Each end of a robot's levelling rods swings on a pin that stands out from a lever on one side only. Measure from the lever's face toward the rod. The lever is 24 mm thick with a 20 mm bore. A loose spacer ring fills the first 5 mm, then come two 6004 bearings, 20 mm bore, from 5 to 29 mm. The rod's eye is 54 mm across and ends at 34 mm; its 42 mm bore is open on that side and needs cover from metal dust.

Everything must be clamped tight by a 40 mm cap and an M10 screw from behind the lever, so that the inner rings can't creep. In the worst case the rod pulls with 12.6 kN square to the pin. We make 1,200 a year.

The load sits at the middle of the bearings, 17 mm out from the lever. That bends the pin by 12.6 kN x 17 mm = 214 N m. At the lever's face the pin is 20 mm thick with a 10 mm thread inside, so the stress is about 290 MPa. Quenched and tempered 42CrMo4 carries that with good reserve and can be turned straight from bar.

A 26 mm shoulder presses on the inner rings only. The shank goes 20 mm into the 24 mm lever and stops short of its back. The cap therefore bears on the lever, and the screw draws spacer, bearings and shoulder together.

Where it passes spacer and lever, the shank is 0.03 mm under size, so it slides in by hand. The head is 48 mm across and 4 mm thick. It covers the eye's open bore with a gap of 1 mm. Only the head is painted.

The part in build123d (millimetres):

```python
"""Rod pin."""

import math
from collections import namedtuple
from build123d import *

STOCK = 3
LEAD_IN = 0.6
SLIP = 0.03  # play of a pilot, off the inner piece
PITCH = {3: 0.5, 4: 0.7, 5: 0.8, 6: 1, 8: 1.25, 10: 1.5, 12: 1.75, 16: 2}
TAP_DRILL = {3: 2.5, 4: 3.3, 5: 4.2, 6: 5, 8: 6.8, 10: 8.5, 12: 10.2, 16: 14}
Bearing = namedtuple("Bearing", "number bore od width inner groove slot clip")  # with its DIN 472 circlip
B6004 = Bearing(number=6004, bore=20, od=42, width=12, inner=27, groove=44.5, slot=1.85, clip=1.75)
SHOULDER_T = 3
EYE_W = 32
EYE_GAP = 2
LEVER_T, PIN_IN_LEVER, PIN_HEAD_D, PIN_HEAD_T, PIN_NECK, PIN_THREAD = 24, 20, 48, 4, 26, 21
LOW = (Align.CENTER, Align.CENTER, Align.MIN)
HIGH = (Align.CENTER, Align.CENTER, Align.MAX)
Pad = namedtuple("Pad", "name face size inner", defaults=(0,))  # a milled flat: a diameter, or length and width
Bore = namedtuple("Bore", "name face steps cored grooves", defaults=(0, ()))  # steps: diameter, depth, and whether it is a fit
Holes = namedtuple("Holes", "name face spots kind d depth through pitch", defaults=(False, None))  # kind: drill, tap, ream or spot
Slot = namedtuple("Slot", "name face start end width depth")  # straight, with round ends


def level(z, x=0, y=0, up=1):
    return Plane((x, y, z), (1, 0, 0), (0, 0, up))


def outline(points, plane=Plane.XY):
    """A polygon; a third number rounds that corner."""
    turning = sum(a[0] * b[1] - b[0] * a[1] for a, b in zip(points, [*points[1:], points[0]]))
    with BuildSketch(plane) as sketch:
        Polygon(*[p[:2] for p in (points if turning > 0 else points[::-1])], align=None)
        for x, y, radius in [p for p in points if len(p) > 2]:
            fillet(sketch.vertices().sort_by_distance((x, y, 0))[0], radius)
    return sketch.sketch


def rounded_rectangle(plane, size, radius):
    with BuildSketch(plane) as sketch:
        RectangleRounded(*size, radius)
    return sketch.sketch


def turned(profile, at=Plane.XY, mode=Mode.ADD):
    """Revolves a profile of radius and height about the z of a plane."""
    revolve(outline(profile, Plane(at.origin, at.x_dir, -at.y_dir)), Axis(at.origin, at.z_dir), mode=mode)


def sleeve(bore, od, z0, z1, edge=0.0):
    """The profile of a ring with broken edges."""
    r, R = bore / 2, od / 2
    return [(r + edge, z0), (R - edge, z0), (R, z0 + edge), (R, z1 - edge), (R - edge, z1), (r + edge, z1), (r, z1 - edge), (r, z0 + edge)] if edge else [(r, z0), (R, z0), (R, z1), (r, z1)]


def tap_drill(holes):
    return holes.d - holes.pitch if holes.pitch else TAP_DRILL[holes.d]


def drill_depth(holes):
    """Blind holes go on under the thread or the reamed length."""
    if holes.through or holes.kind in ("drill", "spot"):
        return holes.depth
    return holes.depth + (2 * (holes.pitch or PITCH[holes.d]) if holes.kind == "tap" else 1)


def removed(f):
    """The metal that one machined feature takes away."""
    with BuildPart() as cut:
        if isinstance(f, Pad) and isinstance(f.size, tuple):
            extrude(rounded_rectangle(f.face, f.size, min(10, min(f.size) / 2.2)), 3 * STOCK)
        elif isinstance(f, Pad):
            turned(sleeve(f.inner, f.size, 0, 3 * STOCK), f.face)
        elif isinstance(f, Bore):
            profile, top = [(0, 0)], 0
            for d, depth, fit in f.steps:
                profile += ([(d / 2 + LEAD_IN, -top), (d / 2, -top - LEAD_IN)] if fit else [(d / 2, -top)]) + [(d / 2, -depth)]
                top = depth
            turned([*profile, (0, -top)], f.face)
            for d, depth, width in f.grooves:
                turned(sleeve(0, d, -depth, width - depth), f.face)
        elif isinstance(f, Slot):
            with BuildSketch(f.face):
                SlotCenterPoint([(a + b) / 2 for a, b in zip(f.start, f.end)], f.end, f.width)
            extrude(amount=f.depth, dir=-f.face.z_dir)
        else:
            Cylinder(f.d / 2, f.depth, align=HIGH)
            if f.kind in ("tap", "ream") and not f.through:
                Cylinder((tap_drill(f) if f.kind == "tap" else f.d - 0.2) / 2, drill_depth(f), align=HIGH)
            if f.kind == "spot":
                Cylinder(f.d / 2, STOCK, align=LOW)
    return [f.face.location * Pos(*spot) * cut.part for spot in f.spots] if isinstance(f, Holes) else [cut.part]


def machine(*features):
    """Takes faces, bores, slots and holes off the piece that is being built."""
    for kinds in ((Pad,), (Bore, Slot), (Holes,)):
        if cuts := [cut for f in features if isinstance(f, kinds) for cut in removed(f)]:
            add(cuts, mode=Mode.SUBTRACT)


def stepped(*steps, bore=()):
    """A profile from steps of diameter, z from and z to, with a lead-in on each outer corner; bore likewise, from the top down."""
    def contour(rows, out):
        points = []
        for k, (d, a, b) in enumerate(rows):
            way = math.copysign(0.5, b - a)
            proud = [not 0 <= j < len(rows) or out * (d - rows[j][0]) > 2 for j in (k - 1, k + 1)]
            points += [(d / 2 - out * 0.5, a), (d / 2, a + way)] if proud[0] else [(d / 2, a)]
            points += [(d / 2, b - way), (d / 2 - out * 0.5, b)] if proud[1] else [(d / 2, b)]
        return points
    return contour(steps, 1) + (contour(bore, -1) if bore else [(0, steps[-1][2]), (0, steps[0][1])])


def turned_piece(profile, *features):
    with BuildPart() as piece:
        turned(profile)
        machine(*features)
    return piece.part


BEARINGS_FROM = SHOULDER_T - EYE_W / 2  # along a rod's pin, from the eye's middle
BEARINGS_TO, LEVER_FROM = BEARINGS_FROM + 2 * B6004.width, -EYE_W / 2 - EYE_GAP - LEVER_T
PIN_END, HEAD_FROM = LEVER_FROM + LEVER_T - PIN_IN_LEVER, EYE_W / 2 + 1
ROD_PIN = stepped((B6004.bore - SLIP, PIN_END, BEARINGS_FROM), (B6004.bore, BEARINGS_FROM, BEARINGS_TO), (PIN_NECK, BEARINGS_TO, HEAD_FROM), (PIN_HEAD_D, HEAD_FROM, HEAD_FROM + PIN_HEAD_T))
ROD_PIN_THREAD = Holes("cap screw", level(PIN_END, up=-1), [(0, 0)], "tap", 10, PIN_THREAD)

result = turned_piece(ROD_PIN, ROD_PIN_THREAD)
```
